The free end of a scrubbing roller runs in this removable cap, which cleaning staff take off by hand to change the roller. Origin: on the roller's axis, at the cap's inner face; x outward, y forward, z up; the floor is at z −34. The face lies against steel tabs with M4 threads at (y, z) = (41, 7) and (−44, 7). It holds a sealed 6001 bearing, 28 x 12 x 8 mm, from x 2 to 10, and a 15 mm washer and screw outside the bearing must stay within reach. The cap also keeps the rubber squeegee in its slot: the squeegee's end stands 0.5 mm inside the cap's face, at about (y, z) = (−45, −10), and its wing passes outward under the cap's rear edge, up to 18 mm above the floor when it floats up. The roller is 68 mm across. With the head raised, it has to pass a hatch from y −56 to 62.5 that reaches z 19, with an arch of 36 mm radius about the axis; outward there is 20 mm. Things up to 18 mm high can slide under the robot, and the cap must ride over them with the head's 35 N on it. Permanently wet; 2,000 a year.

Water decides the material. Nylon would swell and loosen the bearing's seat, so I use polypropylene with 30% glass, which doesn't swell and is stiff enough.

The plate is 3 mm thick. Its upper part is a half disc of 33 mm radius, which covers the roller's end to within 1 mm of its edge and passes the hatch's arch. The lower edge is a skid: it slopes from 18.5 mm above the floor down to a flat sole at 9 mm, so a low object lifts the head and doesn't jam against it. The front slope is about 15 degrees.

A 34 mm boss carries the bearing. The mould needs draft and can't leave a parallel seat, so the seat is milled to 27.92 mm, a press fit on 28 mm. A shoulder stops the bearing at x 10, and a 19 mm opening beyond it gives access to the screw. Two 4.5 mm holes take thumb screws, so no tool is needed.

CAD program (build123d, mm):

```python
"""Idle cap. Along z, outward; x is forward and y is up, so the brief's (x, y, z) are (z, x, y) here. The origin is the brief's, but ROLLER_Y and END_YS count from the robot's middle, and the heights from the floor."""

import math
from build123d import *

WALL = 3
ROLLER_Y = 70
ROLLER_D = 68
ROLLER_Z = ROLLER_D / 2
HOOD_LOW = 18
END_YS = (111, 26)
END_Z = 41
SKID_Z = 9
UP = (Align.CENTER, Align.CENTER, Align.MIN)


def tan(degrees):
    return math.tan(math.radians(degrees))


def peg(d, length, draft=1.0):
    """A drafted boss or core pin, d across at z = 0; a negative length points down."""
    return Solid.make_cone(d / 2, d / 2 - abs(length) * tan(draft), abs(length), Plane((0, 0, 0), z_dir=(0, 0, length)))


def turned(points):
    """The solid of an (r, z) outline turned about z."""
    return Solid.revolve(Face(Wire.make_polygon([(r, 0, z) for r, z in points])), 360, Axis.Z)


def end_plate():
    """The cap's plate, in the brief's (y, z) about the roller's axis. Its lower edge is a skid, which lifts the head over what passes under the robot."""
    front, rear = END_YS[0] + 8 - ROLLER_Y, END_YS[1] - 8 - ROLLER_Y
    top, low, sole = END_Z + 8 - ROLLER_Z, HOOD_LOW + 0.5 - ROLLER_Z, SKID_Z - ROLLER_Z
    with BuildSketch() as plate:
        Circle(ROLLER_D / 2 - 1)
        split(bisect_by=Plane.ZX)
        Polygon((rear, top), (rear, low), (-32, low), (-13, sole), (13, sole), (front, low), (front, top), align=None)
        fillet([v for v in plate.vertices() if abs(v.Y) > 1], 5)
        with Locations(*[(y - ROLLER_Y, END_Z - ROLLER_Z) for y in END_YS]):
            Circle(2.25, mode=Mode.SUBTRACT)
    return plate.sketch


BEARING_SEAT, SEAT_D, BEARING_W = 2, 27.92, 8  # from the idle cap's inner face; tight on a 6001 bearing
bored = True

shoulder = BEARING_SEAT + BEARING_W
with BuildPart() as cap:
    extrude(end_plate(), amount=WALL)
    add(peg(34, shoulder + 4))
    add(turned([(0, 0), (14.6, 0), (13.8, 1), (13.6, shoulder), (12, shoulder), (11.8, shoulder + 1.5), (9.6, shoulder + 1.5), (9.5, shoulder + 4), (0, shoulder + 4)]), mode=Mode.SUBTRACT)
    if bored:
        Cylinder(SEAT_D / 2, shoulder, align=UP, mode=Mode.SUBTRACT)

result = cap.part
```
